- Bar from which two lift forks hang on a truck rated 1,500 kg at 500 mm from the fork face.
- Datum: middle of the truck's width; the bar's top edge and front face.
- Forks to ISO 2328 class 2 hook over a lip at the front: 16 mm thick, 13 mm high, with a 20° flank behind.
- Forks slide sideways and lock with a Ø14 pin from above, every 55 mm from x ±110 to ±330. The pin reaches 9 mm below the top edge.
- Each fork hangs with 7.4 kN and pulls the lip forward with about 10 kN.
- Behind: two hangers, 76 wide, at x ±170, from 21 to 51 mm below the top. Below: two uprights at x ±278, cut to suit.
- Load guard: feet at both ends, x ±410, each with two M10 screws, 26 and 54 mm below the top.
- A sensor module on the rear needs two M5 at x ±82, 30 mm down.
- 300 a year.

The lip, the hangers' welds and the load guard's screws all find room on a stock flat of 101.6 × 31.75 mm in S355, sawn to 820 mm so that the guard's feet meet its ends.

The lip is milled along the whole front edge, so forks can slide anywhere. Its root is 20.7 mm thick. The notches leave 78 mm of the fork's 100 mm width, and 10 kN acting at the full 13 mm height gives about 23 MPa there. A 2 mm bevel on the front edge helps the hook on.

Ten notches, 16 mm wide and 10 mm deep, take the locking pin with 2 mm of play sideways and 1 mm below its tip. They are shallower than the lip, so the fork's track isn't cut through.

The ends are tapped M10, 26 mm deep, in the middle of the thickness, which saves separate flanges for the guard. Two M5 holes at the rear hold the sensor module. The bar is painted after welding.

The model, in build123d:

```python
"""Upper fork bar.

Drawn in its place on the truck: x from the middle, +y forward, z up from the forks' underside. The bar's top edge lies at z = 559, its front face at y = 1381.75.
"""

import math
from build123d import *

UP = (0, 0, 1)
RIGHT = (1, 0, 0)
LEFT = (-1, 0, 0)
FORE = (0, 1, 0)
AFT = (0, -1, 0)
SIDES = (1, -1)  # right, left
UNDER_FACE = (Align.CENTER, Align.CENTER, Align.MAX)
T6 = 6.35
T13 = 12.7
T19 = 19.05
T25 = 25.4
T32 = 31.75
T102 = 101.6
CLEAR = {3: 3.4, 4: 4.5, 5: 5.5, 6: 6.6, 8: 9, 10: 11, 12: 13.5, 16: 17.5}
SUNK_HEAD = 2.24  # ISO 10642, in diameters


def at(point, direction=UP):
    """A place whose z axis points that way, with its y axis upright if it can be."""
    across = Vector(UP).cross(Vector(direction))
    return Plane(point, across if across.length > 1e-6 else RIGHT, direction).location


MAST_OUT = 885
FORK_LOW = 40
FORK_Z = FORK_LOW + 2 * MAST_OUT
CARRIAGE = Pos(Z=FORK_Z)
BULKHEAD_Y = 480
FRONT_Y = 830
FRONT_IN = FRONT_Y - T19
BEARING_SPAN = 85
SPACER_L = (T102 - BEARING_SPAN) / 2
BEARING_W = 25.4
STEER_Y = 260
STEER = Pos(Y=STEER_Y)
DECK_Z = 370
DECK_TOP = DECK_Z + T25
SERVO_ANGLE = 225
STOP_R = 165
MID_TIE_Z = 1000
MID_TIE_TOP = MID_TIE_Z + T25
MANIFOLD_Y = 958
CHAIN_X = 178
SHEAVE_Y = 1033
SHEAVE_GAP = BEARING_W + 2 * SPACER_L
SHEAVE_IN = CHAIN_X - SHEAVE_GAP / 2 - T19
PULLEY_W = 50
HOSE_R = 78
DRAW_WIRE = (-110, 1010)
PULLEY_X = SHEAVE_IN - 0.5 - PULLEY_W / 2
BACK_PLATE_Y = 1160
FRAME_X, FRAME_Y, FRAME_Z, FRAME_H, LIP_W, LIP_H, LIP_BEVEL = 410, 1350, 152, 407, 16, 13, 2  # FRAME_Y, the bar's rear face, keeps a fork in any notch clear of the truck's front wheels at full forward tilt
FRAME_FACE, FRAME_TOP = FRAME_Y + T32, FRAME_Z + FRAME_H
LIP_ANGLE, NOTCH_W, NOTCH_DEPTH, NOTCH_PITCH, FORK_GATE = 20, 16, 10, 55, 110
LIP_SLOPE = math.tan(math.radians(LIP_ANGLE))
NOTCHES = [s * k * NOTCH_PITCH for s in SIDES for k in range(2, 7)]
LOWER_BAR_Z = 196
HOOK_Z = LOWER_BAR_Z - 1.2
HOOK_SCREWS = [(s * 20, FRAME_FACE, HOOK_Z - 15) for s in SIDES]
REST_Y = FRAME_Y + T32 / 2
REST_SCREWS = [(FRAME_X + T13, REST_Y, z + 28 * k) for z in (FRAME_Z + 36, FRAME_TOP - 54) for k in range(2)]
CAMERA_AXIS_Z = 220
PANEL_Y = BULKHEAD_Y - T6
EAR_T = 6.5
EAR_L = 14
POWER_DEPTH = 55
PLUS_Z = 880
MINUS_Z = 845


def on_panel(x, z):
    return at((x, PANEL_Y, z), AFT)


UNITS = {
    "Motor controller": ((145, 160, POWER_DEPTH), [on_panel(15, PLUS_Z - 60), on_panel(-140, PLUS_Z - 60)],
                         {"t+": (-45, 60), "t-": (45, MINUS_Z - PLUS_Z + 60), "tU": (-45, -55), "tV": (-15, -55), "tW": (15, -55), "bus": (52, -12), "on": (-60, -12), "sense": (52, -52), "key": ((45, -80, 30), AFT)}),
    "Contactor": ((64, 56, POWER_DEPTH), [on_panel(135, PLUS_Z), at((-290, FRONT_IN, 550), AFT)], {"t1": (-17, 0), "t2": (17, 0), "coil": ((18, 28, 36), FORE)}),
    "Main fuse": ((100, 40, POWER_DEPTH), [on_panel(230, PLUS_Z)], {"t1": (-35, 0), "t2": (35, 0)}),
    "Steering drive": ((80, 90, 45), [on_panel(-170, 655)], {"supply": (-20, 25), "bus": (20, 25), "motor": (-18, -20), "encoder": (20, -20), "end": ((40, -20, 25), RIGHT)}),
    "Converter": ((80, 110, 45), [on_panel(160, 620)], {"in": (-18, 30), "out": (18, -30)}),
    "Sensor fuses": ((50, 56, 45), [on_panel(70, 570)], {"supply": (0, 0)}),
    "Computer": ((170, 80, 60), [on_panel(300, 505)], {"supply": (-55, 0), "on": (-18, 0), "bus": (18, 0), "net": (55, 0)}),
    "Safety controller": ((180, 90, 55), [on_panel(300, 635)],
                          {k: (-72 + 36 * (n % 5), 22 - 44 * (n // 5)) for n, k in enumerate(("motion", "drives", "stops", "pendant", "front", "supply", "bus", "steer", "scanner", "edges"))}),
    "Steering switch": ((40, 40, 32), [STEER * Rot(Z=SERVO_ANGLE + 180) * Pos(STOP_R + 39, 0, DECK_TOP)], {"out": (0, 0)}),
    "Network switch": ((120, 76, 45), [on_panel(330, 785)], {k: (-45 + 30 * (n % 4), 19 - 38 * (n // 4)) for n, k in enumerate((*"1234", "supply", *"567"))}),
    "Valve block": ((340, 110, 66), [at((0, FRONT_IN, 690), AFT)],
                    {"P": ((-170, 30, 36), LEFT), "T": ((-170, -10, 36), LEFT), "bus": ((170, 0, 36), RIGHT), "supply": ((170, -32, 36), RIGHT),
                     "lift": ((-125, 55, 45), FORE), "A": ((75, 55, 45), FORE), "B": ((105, 55, 45), FORE), "drain1": ((40, 55, 45), FORE), "drain2": ((-157, 55, 45), FORE),
                     **{f"{k}{n + 1}": ((s * x, -55, 36), AFT) for n, s in enumerate(SIDES) for k, x in (("push", 80), ("pull", 120))}}),
    "Lift manifold": ((40, 70, 40), [Pos(0, MANIFOLD_Y, MID_TIE_TOP) * Rot(Z=90)], {}),
    "Mast junction": ((44, 96, 50), [Pos(PULLEY_X, SHEAVE_Y - HOSE_R + 12, MID_TIE_TOP) * Rot(Z=90)], {k: ((-22, v, 28), LEFT) for k, v in (("A", 36), ("B", 12), ("line", -14), ("video", -36))}),
    "Height encoder": ((80, 80, 100), [Pos(DRAW_WIRE[0], 982, MID_TIE_TOP) * Rot(Z=90)], {"bus": ((-40, 15, 25), LEFT), "on": ((-40, -15, 25), LEFT)}),
    "Inclinometer": ((50, 50, 32), [Pos(-215, 975, MID_TIE_TOP) * Rot(Z=90)], {"bus": ((-25, 12, 18), LEFT), "on": ((-25, -12, 18), LEFT)}),
    "Carriage junction": ((56, 70, 62), [CARRIAGE * at((PULLEY_X + 6, BACK_PLATE_Y, 225), AFT)], {"A": ((-17, 35, 20), FORE), "B": ((17, 35, 20), FORE), "on": ((-28, 10, 45), LEFT),
                          "axis": ((-15, -35, 45), AFT), "camera": ((15, -35, 45), AFT), "shift": ((-15, -35, 17), AFT), "load": ((15, -35, 17), AFT)}),
    "Load switch": ((34, 48, 30), [CARRIAGE * at((0, BACK_PLATE_Y + T13, 80), FORE) * Rot(Z=90)], {"out": ((17, 0, 18), RIGHT)}),  # looks between the forks at the pallet's deck
    "Fork junction": ((32, 150, 28), [CARRIAGE * at((0, FRAME_Y, 529), AFT) * Rot(Z=90)], {k: ((16, v, 14), RIGHT) for k, v in (("bus", -60), ("fork1", -20), ("fork2", 20), ("end", 60))}),
    "Camera axis": ((362, 84, 46), [CARRIAGE * at((0, BACK_PLATE_Y, CAMERA_AXIS_Z), AFT) * Rot(Z=90)], {"bus": ((-160, -42, 28), AFT)}),
}


def unit_screws(name):
    (_, h, _), places, _ = UNITS[name]
    return [place * Pos(0, s * (h + EAR_L) / 2, EAR_T) for place in places for s in SIDES]


def outline(corners):
    """A closed outline through (u, v) or (u, v, corner radius)."""
    turn = sum(a[0] * b[1] - b[0] * a[1] for a, b in zip(corners, corners[1:] + corners[:1]))
    with BuildSketch() as sketch:
        Polygon(*[c[:2] for c in corners][::1 if turn > 0 else -1], align=None)
        for u, v, radius in [c for c in corners if len(c) == 3]:
            fillet(sketch.vertices().sort_by_distance((u, v))[0], radius)
    return sketch.sketch


def frame(us, vs, *radius):
    return [(us[0], vs[0], *radius), (us[1], vs[0], *radius), (us[1], vs[1], *radius), (us[0], vs[1], *radius)]


def along_x(corners, x, length, mode=Mode.ADD):
    extrude(Plane.YZ.offset(x) * outline(corners), length, dir=RIGHT, mode=mode)


def holes(points, way, d, depth, below=0):
    """Holes in a face that looks that way and lies so far below the points."""
    with Locations([at(p.position if isinstance(p, Location) else p, way) * Pos(Z=-below) for p in points]):
        Cylinder(d / 2, depth, align=UNDER_FACE, mode=Mode.SUBTRACT)


def countersinks(points, way, size, depth, below=0):
    holes(points, way, CLEAR[size], depth)
    with Locations([at(p, way) for p in points]):
        Cone(CLEAR[size] / 2, SUNK_HEAD * size / 2 + below, (SUNK_HEAD * size - CLEAR[size]) / 2 + below, align=UNDER_FACE, mode=Mode.SUBTRACT)


upper = True

edge, inward = (FRAME_TOP, -1) if upper else (FRAME_Z, 1)
section = [(FRAME_Y, T102), (FRAME_Y, LIP_H), (FRAME_FACE - LIP_W - LIP_H * LIP_SLOPE, LIP_H), (FRAME_FACE - LIP_W, 0), (FRAME_FACE - LIP_BEVEL, 0), (FRAME_FACE, LIP_BEVEL), (FRAME_FACE, T102)]
with BuildPart() as bar:
    along_x([(y, edge + inward * depth) for y, depth in section], -FRAME_X, 2 * FRAME_X)
    for x, width, depth in [(x, NOTCH_W, NOTCH_DEPTH) for x in NOTCHES] if upper else [(0, FORK_GATE, LIP_H)]:
        along_x(frame((FRAME_Y, FRAME_FACE), (edge, edge + inward * depth)), x - width / 2, width, Mode.SUBTRACT)
    for s in SIDES:
        holes([(s * FRAME_X, y, z) for _, y, z in REST_SCREWS if abs(z - edge) < T102], (s, 0, 0), 10, 26)
    if upper:
        holes([CARRIAGE.inverse() * p for p in unit_screws("Fork junction")], AFT, 5, 12, EAR_T)
    else:
        countersinks(HOOK_SCREWS, FORE, 10, T32)

result = bar.part
```
